A drawn-out server is locked on its rail until someone pushes a tab rearward to send it home. The piece under that tab frees the lock by lifting a pawl's tail. Sizes are in mm: x back from the lock's middle, z up from the centre line.

- Runs on two 4 mm shoulders, 1.11 long, at x −106.5 and −76, z 0.95.
- Moves 7.5 rearward from rest and never forward of it.
- The pawl's tail, 1.5 in radius, sits at x −61.4. It needs support at z −1.6 and a lift of 3 or more.
- The tab has two 2 mm pegs, at x −99 and −91, z 0.
- An extension spring, 4 across, comes from the front and pulls forward at x −120, z 0.95.
- Another sliding strip lies in the same plane, its top at z −3.7.
- A finger pushes with up to 30 N.
- Dry indoor air; 100,000 a year.

Everything this link serves lies within 60 mm, so it is one compact plate, 59.1 mm long and 8.9 mm high. Its lower edge at z −3.5 runs 0.2 mm above the neighbouring strip.

Two slots of 11.5 by 4.2 mm start at the shoulders and run forward, so the plate can only go rearward, by 7.5 mm. The shoulders are 30.5 mm apart, which keeps it from tilting much under a finger.

At the rear the top edge falls as a 25° ramp to a short land at z −1.6, where the pawl's tail rests. Pushed rearward, the ramp lifts the tail by 7.5 × tan 25° = 3.5 mm.

At the front a 2 mm wide post is bent out of the plate for the spring's eye, with a wider head to keep it on.

The loads are small, so I use 0.91 mm DC01, from a progressive die, tumbled and zinc plated. The tab's pegs are staked in countersunk holes.

CAD program (FreeCAD, mm):

```python
"""Blue link."""

from math import radians, sqrt, tan
import FreeCAD as App
import Part
from FreeCAD import Vector

THIN, THIN_R = 0.91, 0.5  # sheet, and its inside bend radius
PLAY = 0.1
RUN = 0.2
STOP_X = (32, 46)
NOSE_GAP = STOP_X[1] - STOP_X[0] + 0.8
PAWL_Z = 1.4
PAWL_NOSE = 20
PAWL_TAIL = (-34, -1.5)
PAWL_TIP = 1.5
PAWL_REACH = NOSE_GAP / 2 + PAWL_NOSE
LINK_Z = (-3.5, 5.4)
LINK_STROKE = 7.5
LINK_RAMP = 25
BLUE_SLOTS = (-106.5, -76)
TABS_X = (-160, -95)
HOOKS_X, POST_W, POST_H, POST_HEAD = (-150, -120), 2, 4.2, (4, 1.2)  # x of the spring's two ends, the second on this link; the post's width and height; its head's width and height
TAB_PEGS = 4
LINK_MID = sum(LINK_Z) / 2
SMALL = (2, 3.2, 4, 0.7)
SHOULDER = 4

(low, high), hook, tab = LINK_Z, HOOKS_X[1], TABS_X[1]
front = hook + 2

# Land and ramp under the tail of the front pawl
land, tail = PAWL_Z + PAWL_TAIL[1] - PAWL_TIP, PAWL_REACH - PAWL_TAIL[0]
foot = tail + PAWL_TIP * tan(radians(LINK_RAMP / 2))
ramp_end = foot + (high - land) / tan(radians(LINK_RAMP))

outline = Part.makePolygon([
    Vector(front, 0, low),
    Vector(2.5 - tail, 0, low),
    Vector(2.5 - tail, 0, land),
    Vector(-foot, 0, land),
    Vector(-ramp_end, 0, high),
    Vector(front, 0, high),
    Vector(front, 0, low),
])
bar = Part.Face(outline).extrude(Vector(0, -THIN, 0))
bar = bar.makeFillet(0.6, [e for e in bar.Edges if e.BoundBox.YLength > THIN / 2])

# A headed post takes the spring's eye
bend = THIN_R + THIN
z = LINK_MID - POST_W / 2
diagonal = 1 / sqrt(2)
p1 = Vector(front, 0, z)
p2 = Vector(hook + bend, 0, z)
p3 = Vector(hook, -bend, z)
p4 = Vector(hook, -POST_H, z)
p5 = Vector(hook + THIN, -POST_H, z)
p6 = Vector(hook + THIN, -bend, z)
p7 = Vector(hook + bend, -THIN, z)
p8 = Vector(front, -THIN, z)
outer = Vector(hook + bend - bend * diagonal, -bend + bend * diagonal, z)
inner = Vector(hook + bend - THIN_R * diagonal, -bend + THIN_R * diagonal, z)
profile = Part.Wire([
    Part.LineSegment(p1, p2).toShape(),
    Part.Arc(p2, outer, p3).toShape(),
    Part.LineSegment(p3, p4).toShape(),
    Part.LineSegment(p4, p5).toShape(),
    Part.LineSegment(p5, p6).toShape(),
    Part.Arc(p6, inner, p7).toShape(),
    Part.LineSegment(p7, p8).toShape(),
    Part.LineSegment(p8, p1).toShape(),
])
post = Part.Face(profile).extrude(Vector(0, 0, POST_W))

head_w, head_h = POST_HEAD
head = Part.makeBox(THIN, head_h, head_w, Vector(hook, -POST_H, LINK_MID - head_w / 2))
head = head.makeFillet(0.5, [e for e in head.Edges if e.BoundBox.XLength > THIN / 2])

# The slots run forward from their rivets
slots = []
slot_r = (SHOULDER + RUN) / 2
half = (SHOULDER + LINK_STROKE) / 2 - slot_r
for x in BLUE_SLOTS:
    mid = x - LINK_STROKE / 2
    a = Vector(mid - half, 0, LINK_MID - slot_r)
    b = Vector(mid + half, 0, LINK_MID - slot_r)
    c = Vector(mid + half, 0, LINK_MID + slot_r)
    d = Vector(mid - half, 0, LINK_MID + slot_r)
    wire = Part.Wire([
        Part.LineSegment(a, b).toShape(),
        Part.Arc(b, Vector(mid + half + slot_r, 0, LINK_MID), c).toShape(),
        Part.LineSegment(c, d).toShape(),
        Part.Arc(d, Vector(mid - half - slot_r, 0, LINK_MID), a).toShape(),
    ])
    slots.append(Part.Face(wire).extrude(Vector(0, -THIN, 0)))

result = bar.multiFuse([post, head]).removeSplitter()
for slot in slots:
    result = result.cut(slot)

# Countersunk holes, 90 degrees
down = Vector(0, -1, 0)
for x in (tab + TAB_PEGS, tab - TAB_PEGS):
    top = Vector(x, 0, 0)
    result = result.cut(Part.makeCylinder((SMALL[0] + PLAY) / 2, THIN, top, down))
    result = result.cut(Part.makeCone(SMALL[1] / 2, 0, SMALL[1] / 2, top, down))

result = result.removeSplitter()
Part.show(result)
```
